Design the plate that carries a mini servo's gears, motor and potentiometer. Datum: its joint with the top cover, z up, x and y from the case's middle, in mm.

- Outline 35.4 x 15.1. The middle case meets it at z -1.6, with a bay 12.8 wide, whose long walls are free from x -4.2 to 13.8. The cover's room is 33.6 x 13.45. Four 1.6 screws pass through on 31.2 x 11.0, into cover posts that come down to z 0.7 and reach 1.6 past each screw.
- Gear pins: A, 1.19, at (-10.47, -0.57); B, 1.19, at (-5.53, 2.70); C, 1.49, at (-0.93, -1.47). The gears' bores start at z 5.75, 2.05 and 1.6. A's wheel passes at z 4.05, with a 4.2 hollow for a post up to its bore.
- Motor: 12 can at (-9.57, 0), face at z 0.3, with a nose 4 in diameter and 0.6 high. Its 3.54 pinion reaches z 2.9 and drives a 7.32 wheel on B, z 2.05 to 2.85.
- Output at (7.1, 0): a 5 x 9 x 3 bearing from z 0.5, inner ring standing, 97 N. The 13.04 output gear turns from z 0.9 up. A 9 potentiometer, 4.2 high, hangs below z -0.7, its 2 shaft passing up and its 5.4 wide terminal block toward -x. A 1.6 x 4 screw beside it holds it with a 4.8 washer head.

30,000 a year.

Every gear centre is set by this piece, so one moulding in PA6-GF30 holds the pins, motor and bearing together. It parts on the rim and needs no side cores.

Three gaps are filled, because they would be too thin for mould steel. A dome over the motor pinion that ended at x -16.1 would stop 0.05 mm short of the lip, so it runs on into the lip, to x -16.3. The potentiometer's socket just reaches the bay walls and tongues, which alone would leave wedges that run out to nothing, so these are filled to 2.3 mm either side of the output's axis, where they are 0.5 mm wide. Below the floor, C's post stands only 0.17 mm from the bay's end wall at x -2.6, so the gap is filled down to z -1.6, to 1 mm either side of the pin's axis, where it is 0.56 mm wide.

The pin holes are nominally 0.01 mm under the pins. Posts bring each gear to its height and take the pins 2.1, 1.2 and 3.25 mm deep at A, B and C. B gets least because its post stands on the 0.9 mm roof over the motor.

The motor sits in a 12.02 mm pocket, 1.9 mm deep. A second pocket clears its pinion and opens sideways into the first wheel's well, so the two can mesh.

The bearing slides onto a hollow boss of 4.99 mm, through which the potentiometer's shaft passes. At 97 N, 1.5 mm above the shoulder, the boss sees 145 N mm / 11 mm³ = 13 MPa.

A 0.7 mm lip centres the cover with 0.05 mm a side. Two tongues enter the middle case. The potentiometer's socket leaves 0.1 mm a side, so that it can centre itself on the output.

The part in CadQuery (millimetres):

```python
"""Gear deck."""

from math import cos, radians, sin, sqrt
import cadquery as cq


def polar(r, angle, centre=(0, 0)):
    return centre[0] + r * cos(radians(angle)), centre[1] + r * sin(radians(angle))


def level(z, at=(0, 0)):
    return cq.Workplane("XY", origin=(*at, z))


def cone(at, z, bottom_r, top_r, h):
    """Upright cone with its bottom at z."""
    return cq.Solid.makeCone(bottom_r, top_r, h, cq.Vector(at[0], at[1], z))


class Gear:
    def __init__(self, module, teeth, shift, topped=0):
        self.module, self.teeth, self.shift, self.topped = module, teeth, shift, topped


CASE_L, CASE_W, CORNER_R = 35.4, 15.1, 0.9
RIM_H = 1.6
SCREW_PITCH = (31.2, 11.0)
SCREW_CLEAR_D, SCREW_PILOT_D = 1.8, 1.35
WALL, DRAFT, FIT, LEAD_IN = 0.9, 0.6, 0.05, 0.3
ROOT_R = 0.25  # inside corners of the mouldings
FINE, COARSE = 0.3, 0.4
MOTOR_PINION, WHEEL_1 = Gear(FINE, 9, 0.5, 0.1), Gear(FINE, 23, -0.3)
PINION_A = Gear(FINE, 15, 0.2)
WHEEL_B, PINION_B = Gear(FINE, 25, -0.45, 0.15), Gear(FINE, 10, 0.4, 0.1)
WHEEL_C, PINION_C = Gear(FINE, 31, -0.2), Gear(COARSE, 9, 0.55, 0.15)
WHEEL_OUT = Gear(COARSE, 32, -0.65, 0.05)


def tip_d(gear):
    return gear.module * (gear.teeth + 2 + 2 * (gear.shift - gear.topped))


def tip_r(gear):
    return tip_d(gear) / 2


def centre_distance(pinion, wheel):
    return pinion.module * ((pinion.teeth + wheel.teeth) / 2 + pinion.shift + wheel.shift)


OUT_AT = (7.1, 0)
C_AT = polar(centre_distance(PINION_C, WHEEL_OUT), 190.4, OUT_AT)
B_AT = polar(centre_distance(PINION_B, WHEEL_C), 137.8, C_AT)
A_AT = polar(centre_distance(PINION_A, WHEEL_B), 213.5, B_AT)
MOTOR_AT = (B_AT[0] - sqrt(centre_distance(MOTOR_PINION, WHEEL_1) ** 2 - B_AT[1] ** 2), 0)
END_PLAY = 0.05
RUNNING_GAP = 0.25
PIN_D, PIN_C_D = 1.2, 1.5  # the gears' reamed bores
PIN_PLAY, PIN_GRIP = 0.01, 0.01  # the pins are ground so much under these, and pressed so tight into the deck; the cover traps their other ends
PIN_A_Z = 3.6
PIN_B_Z = 0.8
PIN_C_Z = -1.7
WHEEL_1_Z = 2.05
WHEEL_A_Z = 4.05
HUB_A_H = 3.65
SPIGOT_A_L = 1.95
PINION_C_Z = 1.6
PINION_A_Z = WHEEL_A_Z + HUB_A_H - SPIGOT_A_L
EDGE = 0.1  # broken edge of the rim
OUT_Z = 0.9
LOWER_BORE = 5
LOWER_W = 3
RECESS_DEPTH = 2.6
RING_T = 0.45
SEAT_PLAY = 0.01
LOWER_Z = OUT_Z + RECESS_DEPTH - LOWER_W
ROOM_L, ROOM_W, ROOM_R = 33.6, 13.45, 0.5
POST_R = 1.6
FLOOR_Z, FLOOR_T, LIP_H, LIP_W, PAD_D = 0.3, 1.0, 0.7, 0.6, 3.0
DOME_X, DOME_R, DOME_END_X, DOME_W, DOME_Z = -10.45, 6.8, -16.3, 13.0, 3.9  # the dome ends within the lip
CORING_D, CORING_TOP = 9.8, 3.1
POST_A_D, POST_B_D, POST_C_D = 3.6, 2.8, 3.0
SPIGOT_H, SPIGOT_T, SPIGOT_X, SPIGOT_PLAY = 0.8, 0.8, (-3.6, 13.6), 0.1  # tongues into the sleeve
DECK_BAY_X = (-2.6, 14.1)
SOCKET_FILL_W, POST_FILL_W = 4.6, 2.0  # fill the gaps to the bay's walls where they are too thin for mould steel
MOTOR_D = 12
MOTOR_Z = 0.3
MOTOR_NOSE_D = 4
MOTOR_POCKET_D = MOTOR_D + 0.02  # glued; it sets the first mesh
POT_D = 9
POT_H = 4.2
POT_SHAFT_D = 2
POT_SOCKET_H = 2.8
POT_FLOAT = 0.1  # a side: the potentiometer centres itself on the output before its screw is tightened
POT_EAR_W = 5.4
POT_SCREW_X = OUT_AT[0] + 6.25
POT_SCREW_L = 4
POT_CLAMP = 0.1  # the screw's boss is so much short, so that the head always bears on the potentiometer
POT_Z = FLOOR_Z - FLOOR_T
SLEEVE_WALL = 1.15
BAY_W = CASE_W - 2 * SLEEVE_WALL


def edges_at(part, z):
    return part.edges().filter(lambda e: e.BoundingBox().zlen < 0.01 and abs(e.Center().z - z) < 0.01)


def corner_blocks(r):
    """Plan of the four corners, each reaching r past its screw."""
    reach = 4
    block = cq.Sketch().rect(reach + 2 * r, reach + 2 * r).vertices().fillet(r)
    return cq.Sketch().rarray(SCREW_PITCH[0] + reach, SCREW_PITCH[1] + reach, 2, 2).face(block)


def spigots():
    """The two tongues that enter the sleeve along its long walls."""
    return (
        level(-RIM_H, (sum(SPIGOT_X) / 2, 0))
        .rarray(1, BAY_W - 2 * SPIGOT_PLAY - SPIGOT_T, 1, 2)
        .rect(SPIGOT_X[1] - SPIGOT_X[0], SPIGOT_T)
        .extrude(-SPIGOT_H)
    )


def pinion_pocket():
    """The deck's pocket for the motor's nose and pinion; it opens sideways toward the first wheel."""
    return cone(MOTOR_AT, MOTOR_Z, MOTOR_NOSE_D / 2 + 2 * FIT, MOTOR_NOSE_D / 2, CORING_TOP - MOTOR_Z)


hump_z, well_r = MOTOR_Z + WALL, tip_r(WHEEL_1) + RUNNING_GAP
lip_l, lip_w = ROOM_L - 2 * FIT, ROOM_W - 2 * FIT
deck = (
    level(-RIM_H)
    .rect(CASE_L, CASE_W)
    .extrude(RIM_H)
    .edges("|Z")
    .fillet(CORNER_R)
    .faces(">Z")
    .edges()
    .chamfer(EDGE)
)

# locating lip, floor and screw pads
lip = (
    level(0)
    .rect(lip_l, lip_w)
    .extrude(LIP_H)
    .edges("|Z")
    .fillet(ROOM_R)
    .faces(">Z")
    .edges()
    .chamfer(0.15)
)
pads = level(FLOOR_Z).rarray(*SCREW_PITCH, 2, 2).circle(PAD_D / 2).extrude(LIP_H)
room = level(FLOOR_Z).rect(lip_l - 2 * LIP_W, lip_w - 2 * LIP_W).extrude(LIP_H).cut(pads)
deck = deck.union(lip).cut(room)
deck = edges_at(deck, FLOOR_Z).edges("|X or |Y").fillet(ROOT_R)

# roof over the motor's face
roof_plan = (
    cq.Sketch()
    .push([MOTOR_AT])
    .circle(MOTOR_POCKET_D / 2 + WALL)
    .reset()
    .rect(-2 * DOME_END_X - 1, DOME_W - 0.2, mode="i")
    .face(corner_blocks(POST_R + 0.4), mode="s")
    .clean()
)
deck = deck.union(level(FLOOR_Z).placeSketch(roof_plan).extrude(hump_z - FLOOR_Z))

# raised boss over the motor pinion, with the well for the first wheel
dome_plan = (
    cq.Sketch()
    .push([(DOME_X, 0)])
    .circle(DOME_R)
    .reset()
    .rect(-2 * DOME_END_X, DOME_W, mode="i")
    .face(corner_blocks(POST_R + 0.2), mode="s")
    .clean()
)
dome = (
    level(FLOOR_Z)
    .placeSketch(dome_plan)
    .extrude(DOME_Z - FLOOR_Z, taper=DRAFT)
    .faces(">Z")
    .edges()
    .chamfer(0.15)
    .cut(cone(B_AT, hump_z, well_r, well_r + FIT, DOME_Z - hump_z))
)
deck = deck.union(dome)

# underside: bay, tongues, potentiometer socket and bosses
bay = (
    level(-RIM_H, (sum(DECK_BAY_X) / 2, 0))
    .rect(DECK_BAY_X[1] - DECK_BAY_X[0], BAY_W - 2 * (SPIGOT_PLAY + SPIGOT_T))
    .extrude(RIM_H + POT_Z)
    .edges("|Z")
    .fillet(ROOM_R)
)
deck = edges_at(deck.cut(bay), POT_Z).fillet(ROOT_R)
deck = deck.union(spigots().edges("<Z").edges("<Y or >Y").chamfer(LEAD_IN))
socket_plan = (
    cq.Sketch()
    .circle(POT_D / 2 + POT_FLOAT + WALL)
    .rect(SOCKET_FILL_W, POT_D + 2 * (POT_FLOAT + WALL + FIT))  # just into the bay walls and tongues
    .push([(-POT_D / 2, 0)])
    .rect(POT_D, POT_EAR_W + 2 * POT_FLOAT, mode="s")
    .reset()
    .clean()
)
pot_boss_h = POT_H - POT_CLAMP
deck = (
    deck.union(level(POT_Z, OUT_AT).placeSketch(socket_plan).extrude(-POT_SOCKET_H))
    .union(cone((POT_SCREW_X, 0), POT_Z - pot_boss_h, POST_R, POST_R + 0.06, pot_boss_h))
    .cut(cone(OUT_AT, POT_Z - POT_H, POT_D / 2 + POT_FLOAT + 0.08, POT_D / 2 + POT_FLOAT, POT_H))
    .cut(level(POT_Z - POT_H, (POT_SCREW_X, 0)).circle(SCREW_PILOT_D / 2).extrude(POT_SCREW_L + 0.5))
    .union(level(POT_Z, C_AT).circle(POST_C_D / 2).extrude(-(POT_Z - PIN_C_Z + WALL)))
)
post_fill_l = C_AT[0] - DECK_BAY_X[0] + FIT  # just into the bay's end wall
deck = deck.union(
    level(-RIM_H, (C_AT[0] - post_fill_l / 2, C_AT[1])).rect(post_fill_l, POST_FILL_W).extrude(RIM_H + POT_Z)
)

# motor pocket and the coring above it
coring = (
    level(MOTOR_Z, MOTOR_AT)
    .circle(CORING_D / 2)
    .extrude(CORING_TOP - MOTOR_Z)
    .cut(level(MOTOR_Z, B_AT).circle(well_r + WALL).extrude(CORING_TOP - MOTOR_Z))
)
deck = (
    deck.cut(level(MOTOR_Z, MOTOR_AT).circle(MOTOR_POCKET_D / 2).extrude(-(MOTOR_Z + RIM_H)))
    .cut(cone(MOTOR_AT, -RIM_H, MOTOR_POCKET_D / 2 + 0.2, MOTOR_POCKET_D / 2 - 0.1, LEAD_IN))
    .cut(coring)
    .cut(pinion_pocket())
)

# posts of the three gear pins
for at, post_d, foot, gear_z, pin_d, pin_z in (
    (A_AT, POST_A_D, DOME_Z, PINION_A_Z, PIN_D, PIN_A_Z),
    (B_AT, POST_B_D, hump_z, WHEEL_1_Z, PIN_D, PIN_B_Z),
    (C_AT, POST_C_D, FLOOR_Z, PINION_C_Z, PIN_C_D, PIN_C_Z),
):
    post_top = gear_z - END_PLAY
    deck = (
        deck.union(level(foot, at).circle(post_d / 2).extrude(post_top - foot))
        .cut(level(pin_z, at).circle((pin_d - PIN_PLAY - PIN_GRIP) / 2).extrude(post_top - pin_z))
        .cut(cone(at, post_top - 0.25, pin_d / 2 - 0.1, pin_d / 2 + 0.15, 0.25))
    )

# hollow boss of the lower bearing
r, top = (LOWER_BORE - SEAT_PLAY) / 2, LOWER_Z + LOWER_W - 0.1
bearing_boss = (
    cq.Workplane("XZ", origin=(OUT_AT[0], 0, 0))
    .polyline(
        [
            (0, FLOOR_Z),
            (r + RING_T - FIT, FLOOR_Z),
            (r + RING_T - FIT, LOWER_Z),
            (r, LOWER_Z),
            (r, top - LEAD_IN),
            (r - LEAD_IN, top),
            (0, top),
        ]
    )
    .close()
    .revolve(360, (0, 0, 0), (0, 1, 0))
)
deck = (
    deck.union(bearing_boss)
    .cut(cone(OUT_AT, POT_Z, POT_SHAFT_D / 2 + 0.4, POT_SHAFT_D / 2 + 0.3, top - POT_Z))
    .cut(level(LIP_H).rarray(*SCREW_PITCH, 2, 2).circle(SCREW_CLEAR_D / 2).extrude(-(LIP_H + RIM_H)))
)

result = deck
```
